The traction battery of a small electric shuttle sits in a welded tray under the floor. This part closes the tray from above and must come off for repair. Datum: the centre of the tray's top face.

1. The tray is 1,700 × 1,240 mm outside. Its rim is a flat land 13 mm wide.
2. M5 threads lie 6.5 mm in from the outer faces: nine on each long side and six on each short side, at 200 mm pitch, centred.
3. Inboard of the land, a foam gasket 8 mm wide and 5 mm thick lies in a rebate 3.5 mm deep.
4. A rib across the tray's middle reaches the same height as the rim.
5. The battery modules end 5 mm below the rim and must not be touched at 3 g.
6. Cross-beams pass 15 mm above the rim; side rails stand at ±630 mm.
7. Quantity: 150 a year.

The lid has to stay flat enough to seal, and stiff enough to keep off the modules. I make it a plain sheet of aluminium 5052-H32, laser-cut with all its holes in one setting.

Thickness follows from the 5 mm gap. Between rib and end wall the sheet spans about 830 × 1,200 mm. At 3 mm it weighs 79 N/m² and sags about 1.5 mm with simply supported edges, so about 4.6 mm at 3 g. Sag grows as the inverse square of thickness, so 2 mm sheet would reach about 10 mm and hit the modules.

The outline matches the tray, 1,700 × 1,240 mm, with corners of 6 mm radius. Thirty holes of 5.5 mm clear the M5 screws. All lie over the land, outside the gasket, so no screw opens a leak path. The holes leave only 0.25 mm of play round each screw, and welding can move the rim of a tray this long by 1 mm or more, so threads made before welding would miss them. I therefore ask the tray's designer to have all thirty threads made after welding, with the tray cold and still empty: drilled through a template that has the lid's outline and hole pattern, then tapped with the template off. The template's holes are 4.3 mm, so the 4.2 mm drill can stray by only 0.05 mm. In 5.5 mm holes it could stray by 0.65 mm. The template is 3 mm steel, because drilling 150 trays a year would soon widen holes in aluminium. Its middle is open inside a rim 100 mm wide, which brings it from 50 kg down to 13 kg. The program below builds it beside the lid. The lid bears metal to metal on the land, which sets the gasket's squeeze at 1.5 mm of 5, or 30%.

CAD program (build123d, mm):

```python
"""Pack lid."""

import math
from build123d import *

PACK = (850, 620)
PACK_LAND = 13
LID_T = 3
LID_SCREW_X, LID_SCREW_Y = range(-800, 801, 200), range(-500, 501, 200)
GUIDE_D, TEMPLATE_RIM = 4.3, 100  # the template's holes, for a 4.2 drill, and the width of its rim
CUT = Mode.SUBTRACT


def sin(degrees):
    return math.sin(math.radians(degrees))


def tan(degrees):
    return math.tan(math.radians(degrees))


def path(corners, closed=False):
    """Straights and tangent arcs through corners (u, v) or (u, v, radius)."""
    points, runs = [Vector(c[0], c[1]) for c in corners], []
    for k, (p, c) in enumerate(zip(points, corners)):
        if len(c) > 2 and c[2]:
            a, b = (points[k - 1] - p).normalized(), (points[(k + 1) % len(points)] - p).normalized()
            half = a.get_angle(b) / 2
            runs.append((p + a * (c[2] / tan(half)), p + (a + b).normalized() * (c[2] / sin(half) - c[2]), p + b * (c[2] / tan(half))))
        else:
            runs.append((p,))
    edges = []
    for run, after in zip(runs, runs[1:] + (runs[:1] if closed else [None])):
        if len(run) == 3:
            edges.append(Edge.make_three_point_arc(*run))
        if after and (after[0] - run[-1]).length > 1e-6:
            edges.append(Edge.make_line(run[-1], after[0]))
    return Wire(edges)


def shape(corners):
    """The face inside corners, looking up."""
    twice = sum(a[0] * b[1] - b[0] * a[1] for a, b in zip(corners, [*corners[1:], corners[0]]))
    return Face(path(list(corners)[:: 1 if twice > 0 else -1], closed=True))


def patch(u0, u1, v0, v1, r=0):
    return shape([(u0, v0, r), (u1, v0, r), (u1, v1, r), (u0, v1, r)])


def disc(u, v, d):
    return Face(Wire.make_circle(d / 2, Plane((u, v, 0))))


UP = Vector(0, 0, 1)


def discs(d, points):
    return [disc(u, v, d) for u, v in points]


LID_EDGE = PACK_LAND / 2
LID_SCREWS = [*((x, s * (PACK[1] - LID_EDGE)) for x in LID_SCREW_X for s in (1, -1)), *((s * (PACK[0] - LID_EDGE), y) for y in LID_SCREW_Y for s in (1, -1))]
outline = patch(-PACK[0], PACK[0], -PACK[1], PACK[1], 6) - discs(5.5, LID_SCREWS)
thickness = LID_T
cuts = ()

with BuildPart() as part:
    extrude(outline, amount=thickness, dir=UP)
    if cuts:
        add(cuts, mode=CUT)

# The template, of 3 mm steel: the tray's threads are drilled through it after welding
opening = patch(TEMPLATE_RIM - PACK[0], PACK[0] - TEMPLATE_RIM, TEMPLATE_RIM - PACK[1], PACK[1] - TEMPLATE_RIM, 20)
template_outline = patch(-PACK[0], PACK[0], -PACK[1], PACK[1], 6) - opening - discs(GUIDE_D, LID_SCREWS)

with BuildPart() as template:
    extrude(template_outline, amount=thickness, dir=UP)

result = part.part
```
